This plate is the floor of a classroom robot car, used indoors, and 2,000 are needed a year. From its centre (x left, y rearward) it takes four motor blocks on M3 screws at x ±49.2, y ±68.25 and ±76.75, six M3 posts at x ±31, y -114, 2 and 120, 9.5 mm kingpin holes at x ±60, y -53.5, and 6 x 3 mm tab slots at x ±31.5, y -126; a sensor board 1.5 mm above it has M3 screws at x ±12.5, y -75, eyes of 10.2 x 5.8 mm that hang through at y -86, x 0 and ±18, and a 10 mm row of solder tails, 1.6 mm long, at y -69. Each wheel pushes up with at most 4.6 N at x ±89, y ±93, the tyres' inner faces are at x ±75.5 between y ±60 and ±126, and the plate may be 300 mm long.

Everything here is a flat pattern of holes, so I laser-cut it from 3 mm cast acrylic, which also insulates the board above.

The wheel load bends the plate. It acts 39.8 mm outboard of the block screws and 20.5 mm along from the block's middle: 4.6 x √(39.8² + 20.5²) = 206 N mm. A 14 mm strip less two 3.2 mm holes has a section modulus of 7.6 x 3² / 6 = 11.4 mm³, so the stress is 18 MPa against about 70 MPa.

The plate is 265 mm long. Lobes 139 mm across leave 4.75 mm of material outside the kingpin holes and 6 mm to the tyres. At the axles it narrows to 109 mm, which still reaches past the block screws.

The eye windows are 2 mm larger than the eyes each way. The solder tails are longer than the gap under the board, so a 14 x 3 mm slot clears them. The outline is symmetric both ways.

The part in build123d (millimetres):

```python
"""Lower deck."""

from build123d import *

LENGTH = 265
AXLE_Y = 93
M3_CLEAR = 3.2
DECK_T = 3
NOSE_X, WAIST_X, LOBE_X, NOSE_R = 37, 54.5, 69.5, 5
DECK_QUARTER = [(WAIST_X, 35), (LOBE_X, 45), (LOBE_X, 63), (WAIST_X, 73), (WAIST_X, 95), (NOSE_X, LENGTH / 2)]
POST_X = 31
POST_YS = (-114, 2, 120)
POSTS = [(s * POST_X, y) for y in POST_YS for s in (1, -1)]
KINGPIN_AT, KINGPIN_D = (60, -53.5), 9.5
TAB_SLOT_AT, TAB_SLOT = (31.5, -126), (6, 3)
CASE_T = 18.8
MOUNT_X = -20.5
UNIT_X = 61.6
BLOCK_T = 6
BLOCK_TAP_PITCH = 8.5
BLOCK_X, BLOCK_Y = UNIT_X - (CASE_T + BLOCK_T) / 2, AXLE_Y + MOUNT_X
BLOCK_SCREWS = [(sx * BLOCK_X, sy * BLOCK_Y + k * BLOCK_TAP_PITCH / 2) for sy in (-1, 1) for sx in (1, -1) for k in (-1, 1)]
LINE_Y = -86
LINE_PITCH = 18
LINE_HOLES, LINE_PLUG_AT, LINE_TAILS_SLOT = [(12.5, 11), (-12.5, 11)], (0, 17, 180), (14, 3)
LINE_EYES = [(k * LINE_PITCH, 0) for k in (1, 0, -1)]
TCRT = (10.2, 5.8, 7)


def both_sides(points):
    return [(s * x, y) for x, y in points for s in (1, -1)]


def deck_blank():
    """Outline, with the openings for posts, kingpins and tabs."""
    half = [(x, -y) for x, y in reversed(DECK_QUARTER)] + DECK_QUARTER
    with BuildSketch() as blank:
        Polygon(*half, *[(-x, -y) for x, y in half], align=None)
        ends = blank.vertices().group_by(Axis.Y)
        fillet(ends[0] + ends[-1], NOSE_R)
        with Locations(*POSTS):
            Circle(M3_CLEAR / 2, mode=Mode.SUBTRACT)
        with Locations(*both_sides([KINGPIN_AT])):
            Circle(KINGPIN_D / 2, mode=Mode.SUBTRACT)
        with Locations(*both_sides([TAB_SLOT_AT])):
            Rectangle(*TAB_SLOT, mode=Mode.SUBTRACT)
    return blank.sketch


blank = deck_blank()
with BuildPart() as deck:
    with BuildSketch():
        add(blank)
        with Locations(*BLOCK_SCREWS, *[(x, LINE_Y + y) for x, y in LINE_HOLES]):
            Circle(M3_CLEAR / 2, mode=Mode.SUBTRACT)
        with Locations(*[(x, LINE_Y + y) for x, y in LINE_EYES]):
            RectangleRounded(TCRT[0] + 2, TCRT[1] + 2, 1, mode=Mode.SUBTRACT)
        with Locations((0, LINE_Y + LINE_PLUG_AT[1])):
            SlotOverall(*LINE_TAILS_SLOT, mode=Mode.SUBTRACT)  # clears the solder tails of the line sensor's socket
    extrude(amount=DECK_T)

result = deck.part
```
